Where a door's frame meets its raised panel, a moulding hides the joint. This part is the upright length; two a door, 1600 a year.

The frame's inner edge is 632 mm long and shows 9 mm between the panel's flat border and the door's front face. The border is 23.5 mm wide, and then the panel's bevel begins. The panel is solid wood and floats: with the seasons each side of it shifts by about 2 mm, and it must stay free to do so. At both ends the moulding meets a level one of the same section, at a right angle.

It may stand up to 4 mm in front of the door. The door is cherry, stained, in a classical style.

The panel moves and the frame doesn't, so the moulding is glued to the frame's 9 mm edge only and merely lies on the panel.

It is 21 mm wide. That leaves 2.5 mm of flat border in view, more than the 2 mm shift, so with the panel centred the bevel doesn't run under the moulding and lift it.

The section starts at the frame with a round bead, 7 mm wide, that stands 2.5 mm in front of the door, so the line between the two lies at its foot. It then falls in steps and curves to an edge 1.5 mm thick, which leads the eye down to the panel without being too thin to machine.

It is solid cherry, run in long sticks with a flat back and no undercuts, then cut to length. Both ends are mitred at 45° for inside corners, so it measures 632 mm at the frame and 590 at the panel side.

The part in FreeCAD (millimetres):

```python
"""Long door moulding."""

import FreeCAD as App
import Part
from FreeCAD import Vector

BOARD = 18  # thickness of the cupboards' floors
UNDER, HEAD = 459, 1186  # underside of the cupboards, top of the door openings
SILL = UNDER + BOARD
OVERHANG = 40
GAP = 2.5
DOOR_FRAME = 36
PANEL_Y = 9
MOULDING = 21
DOOR_H = HEAD - SILL - 2 * GAP
LIGHT_H = DOOR_H - 2 * DOOR_FRAME

length = LIGHT_H

profile = Part.Wire([
    Part.makeLine(Vector(0, 0, 0), Vector(0, 0, PANEL_Y)),
    Part.Arc(Vector(0, 0, PANEL_Y), Vector(0, 3.5, 11.5), Vector(0, 7, PANEL_Y)).toShape(),
    Part.makeLine(Vector(0, 7, PANEL_Y), Vector(0, 9, PANEL_Y)),
    Part.makeLine(Vector(0, 9, PANEL_Y), Vector(0, 9, 7.5)),
    Part.Arc(Vector(0, 9, 7.5), Vector(0, 11.5, 5.5), Vector(0, 15, 5)).toShape(),
    Part.Arc(Vector(0, 15, 5), Vector(0, 19, 4), Vector(0, MOULDING, 1.5)).toShape(),
    Part.makeLine(Vector(0, MOULDING, 1.5), Vector(0, MOULDING, 0)),
    Part.makeLine(Vector(0, MOULDING, 0), Vector(0, 0, 0)),
])
reach = length / 2 + 2 * OVERHANG
profile.translate(Vector(-reach, 0, 0))
stick = Part.Face(profile).extrude(Vector(2 * reach, 0, 0))

# mitred at both ends, the long side at y = 0
mitres = Part.Face(Part.makePolygon([
    Vector(-length / 2, 0, 0),
    Vector(length / 2, 0, 0),
    Vector(length / 2 - MOULDING, MOULDING, 0),
    Vector(-length / 2 + MOULDING, MOULDING, 0),
    Vector(-length / 2, 0, 0),
])).extrude(Vector(0, 0, MOULDING))

result = stick.common(mitres)
Part.show(result)
```
